A dividing head for small milling machines tilts in a cradle. This part grips one flank of the tilting body's curved rib, so that the angle holds during a cut.

- It slides in a blind 25 mm bore, 29.5 mm deep from the base's side. The bore is parallel to the tilt axis, 76.5 mm from it. The base's side is 45.5 mm from the middle plane.
- The cast iron rib has a radius of 70 mm. Its flank lies 27.2 mm from the middle plane at 64.5 mm radius and 30 mm at 69.4 mm. Inside the flank, the other side of a vee runs back out to 28.6 mm from the middle plane at the body's cheek, which has a radius of 62 mm.
- An M10 stud on the bore's axis pulls the part inward with 12.5 kN, through a nut and a 20 mm washer.
- The pull must also draw the rib outward onto its groove's floor.
- Four grips share 74 N m at 67 mm radius: 276 N each.
- The flank must not be bruised. Chips and coolant are present.
- 4,000 a year.

The stud pulls along the tilt axis, but the rib must also move outward. A lip with the flank's own 30° slope does both. At a friction of 0.1 it holds 12,500 × 0.1 = 1,250 N, against 276 N.

I turn the part from brass bar, which is softer than the iron flank, and mill the notch with a dovetail cutter. The cutter follows an arc, so the lip has the flank's curve and bears across its width. The lip's tip is flat and stops 0.4 mm short of the bottom of the vee between flank and cheek. Its inner edge comes nearer, 0.13 mm from the vee's cheek side, so only the flank takes load until the lip has worn by that much. Then the tip must be faced back.

The stud pulls about 9 mm outside the lip's contact, which tries to tip the part. Its 25 mm length, 0.05 mm smaller than the bore, guides it against that. Seated, it leaves 2 mm at the bore's floor for further travel. The 10.2 mm hole clears the stud. Under the washer the brass carries 12,500/228 = 55 MPa.

The model, in CadQuery:

```python
"""Far wedge."""

from math import radians, tan
import cadquery as cq

RUN = 0.05
BASE_W = 91
RIB_R = 70
RIB_W = 60
RIB_LAND = 0.6
FLANK_ANGLE = 30
ROOT_R = 64.5  # the flanks end in a vee


def flank(radius):
    """Half the dovetail's width at this radius."""
    return RIB_W / 2 - (RIB_R - RIB_LAND - radius) * tan(radians(FLANK_ANGLE))


WEDGE_D = 25
WEDGE_R = 76.5
WEDGE_SUNK = 2.5
WEDGE_EDGE = 0.5
WEDGE_L = 25
STUD_HOLE = 10.2
WEDGE_FACE = BASE_W / 2 - WEDGE_SUNK
LIP_Z, TAIL_R, UNDERCUT_R, UNDERCUT_W = flank(ROOT_R + 0.7) - WEDGE_FACE, RIB_R + 0.15, RIB_R + 0.35, 12  # the wedge's dovetail notch
UNDERCUT_Z, UNDERCUT_ARC = flank(UNDERCUT_R) - WEDGE_FACE - UNDERCUT_W / 2, (ROOT_R + RIB_R) / 2 / tan(radians(FLANK_ANGLE)) + UNDERCUT_W / 2


def wedge(bore):
    """Its lip grips the dovetail's flank and draws the rib onto the groove's floor; its tail guides it in the bore. -X points to the tilt axis. Z = 0 is the outer face, 2.5 mm inside the base's side when seated, and +Z points out of the bore."""
    body = (
        cq.Workplane("XY")
        .circle((WEDGE_D - RUN) / 2)
        .extrude(-WEDGE_L)
        .edges("%CIRCLE")
        .chamfer(WEDGE_EDGE)
    )
    notch = cq.Workplane("XY", origin=(-WEDGE_R, 0, LIP_Z)).circle(TAIL_R).extrude(-WEDGE_L)

    x = UNDERCUT_R - WEDGE_R
    depth = WEDGE_D / 4 + 0.5
    wide = UNDERCUT_W / 2
    narrow = wide - depth * tan(radians(FLANK_ANGLE))
    axis_z = UNDERCUT_Z + UNDERCUT_ARC
    undercut = (
        cq.Workplane("XZ")
        .polyline([
            (x, UNDERCUT_Z - wide),
            (x, UNDERCUT_Z + wide),
            (x - depth, UNDERCUT_Z + narrow),
            (x - depth, UNDERCUT_Z - narrow),
        ])
        .close()
        .revolve(360, (0, axis_z, 0), (1, axis_z, 0))
    )
    stud = cq.Workplane("XY").circle(bore / 2).extrude(-WEDGE_L)
    return body.cut(notch).cut(undercut).cut(stud)


result = wedge(STUD_HOLE)
```
